Rotor and output spindle of a direct-drive air sander, 20,000 a year. z runs up the axis from the disc's face.

- Disc nut and holder: thread 7/16-20 UNF from z 14. The holder bears on the lower bearing at z 65, tightened to 15 Nm while a 5 mm hex key holds the spindle's end.
- Bearing 6001: 12 mm bore, z 65 to 73. Shim and collar, 12.03 mm bore, fill up to z 76.03.
- Cylinder: z 76 to 110, 32 mm bore, 2 mm off the axis; leave 0.05 mm at the closest line and 0.03 mm at each end.
- Four vanes: 1.9 mm thick, 33.9 mm long, 10.7 mm high in the middle, inner edge curved to 50 mm radius.
- Bearing 626: 6 mm bore, z 116 to 122, then a 5 mm retaining ring.

It sees 1.3 Nm, a 50 N push 40 mm off axis, and up to about 11,400 rpm.

Body and spindle are one piece of 42CrMo4, so no joint can disturb the 0.05 mm gap. The body is 27.9 mm across and 33.94 mm long. Body and journals are induction hardened and ground; the thread stays soft and tough.

A 100 mm saw cuts the four slots, 2 mm wide. Its curve matches the vanes and leaves 3.1 mm from axis to slot floor. At the 12 mm journal's radius it runs out just inside the body's ends, so the journal stays whole.

Tightening gives 15 / (0.2 × 0.0111) = 6.8 kN. The 9.3 mm relief above the thread carries that at 99 MPa. The hex socket is broached 6.5 mm deep over a deeper pilot hole, which takes the chips. An 8.5 mm shoulder seats the 626, and a 0.75 mm groove at z 122 takes the retaining ring.

CAD program (FreeCAD, mm):

```python
"""Rotor."""

import math
import FreeCAD as App
import Part
from FreeCAD import Vector

MOTOR_Z = 65
FRONT_T, CYLINDER_H, REAR_T = 11, 34, 12
CYLINDER_Z = MOTOR_Z + FRONT_T
MOTOR_MIDDLE, REAR_Z = CYLINDER_Z + CYLINDER_H / 2, CYLINDER_Z + CYLINDER_H
FLOOR_Z = REAR_Z + REAR_T
FRONT_BEARING, REAR_BEARING = (12, 28, 8, 17.1), (6, 19, 6, 10.2)  # 6001 and 626: bore, outside, width, inner ring
FRONT_JOURNAL_R, REAR_JOURNAL_R = (FRONT_BEARING[0] + 0.005) / 2, (REAR_BEARING[0] + 0.005) / 2  # k5
ROTOR_D, END_GAP, SHOULDER_D = 27.9, 0.03, 8.5
SPINDLE_D = 11.11
SPINDLE_Z = 14
SPINDLE_RELIEF_D = 9.3
SPINDLE_RELIEF = MOTOR_Z - 2.5, MOTOR_Z + 0.5
SOCKET_FLATS, SOCKET_DEPTH, SOCKET_PILOT, SOCKET_PILOT_DEPTH, CENTRE_D = 5.1, 6.5, 5.2, 10, 6.4  # a 5 mm hex key holds the spindle while the holder is turned
CLIP_GROOVE_D = 5
CLIP_GROOVE_W = 0.75
BODY_Z, BODY_TOP, REAR_SEAT_Z, ROTOR_TOP = CYLINDER_Z + END_GAP, REAR_Z - END_GAP, FLOOR_Z - REAR_BEARING[2], FLOOR_Z + 2.5
ROTOR_PROFILE = [(SPINDLE_D / 2 - 1, SPINDLE_Z), (SPINDLE_D / 2, SPINDLE_Z + 1), (SPINDLE_D / 2, SPINDLE_RELIEF[0]), (FRONT_JOURNAL_R - 0.4, SPINDLE_RELIEF[1]),
                 (FRONT_JOURNAL_R, MOTOR_Z + 1), (FRONT_JOURNAL_R, BODY_Z), (ROTOR_D / 2, BODY_Z), (ROTOR_D / 2, BODY_TOP), (SHOULDER_D / 2, BODY_TOP),
                 (SHOULDER_D / 2, REAR_SEAT_Z), (REAR_JOURNAL_R, REAR_SEAT_Z), (REAR_JOURNAL_R, ROTOR_TOP - 0.4), (REAR_JOURNAL_R - 0.4, ROTOR_TOP)]
VANES = 4
SLOT_W, SLOT_FLOOR, SAW_D = 2, 3.1, 100


def turned(*profile):
    """A solid of revolution about z."""
    points = [Vector(r, 0, z) for r, z in profile]
    face = Part.Face(Part.makePolygon(points + points[:1]))
    return face.revolve(Vector(0, 0, 0), Vector(0, 0, 1), 360)


def drilled(z, d, depth):
    """A hole drilled upwards from z; depth runs to the drill's point."""
    return turned((0, z), (d / 2, z), (d / 2, z + depth - 0.3 * d), (0, z + depth))


def groove(d, start, end):
    """A turned groove down to diameter d."""
    base = Vector(0, 0, start)
    return Part.makeCylinder(d + 5, end - start, base).cut(Part.makeCylinder(d / 2, end - start, base))


socket_r = SOCKET_FLATS / math.cos(math.pi / 6) / 2
corners = [Vector(socket_r * math.cos(i * math.pi / 3), socket_r * math.sin(i * math.pi / 3), SPINDLE_Z) for i in range(6)]
socket = Part.Face(Part.makePolygon(corners + corners[:1])).extrude(Vector(0, 0, SOCKET_DEPTH))

result = (
    turned((0, SPINDLE_Z + CENTRE_D / 2 * math.sqrt(3)), (CENTRE_D / 2, SPINDLE_Z), *ROTOR_PROFILE, (0, ROTOR_TOP))
    .cut(drilled(SPINDLE_Z, SOCKET_PILOT, SOCKET_PILOT_DEPTH))
    .cut(socket)
    .cut(groove(SPINDLE_RELIEF_D, *SPINDLE_RELIEF))
    .cut(groove(CLIP_GROOVE_D, FLOOR_Z, FLOOR_Z + CLIP_GROOVE_W))
)

# sawn vane slots
saw = Part.makeCylinder(SAW_D / 2, SLOT_W, Vector(SLOT_FLOOR + SAW_D / 2, -SLOT_W / 2, MOTOR_MIDDLE), Vector(0, 1, 0))
for i in range(VANES):
    result = result.cut(saw.rotated(Vector(0, 0, 0), Vector(0, 0, 1), i * 360 / VANES))

result = result.removeSplitter()
Part.show(result)
```
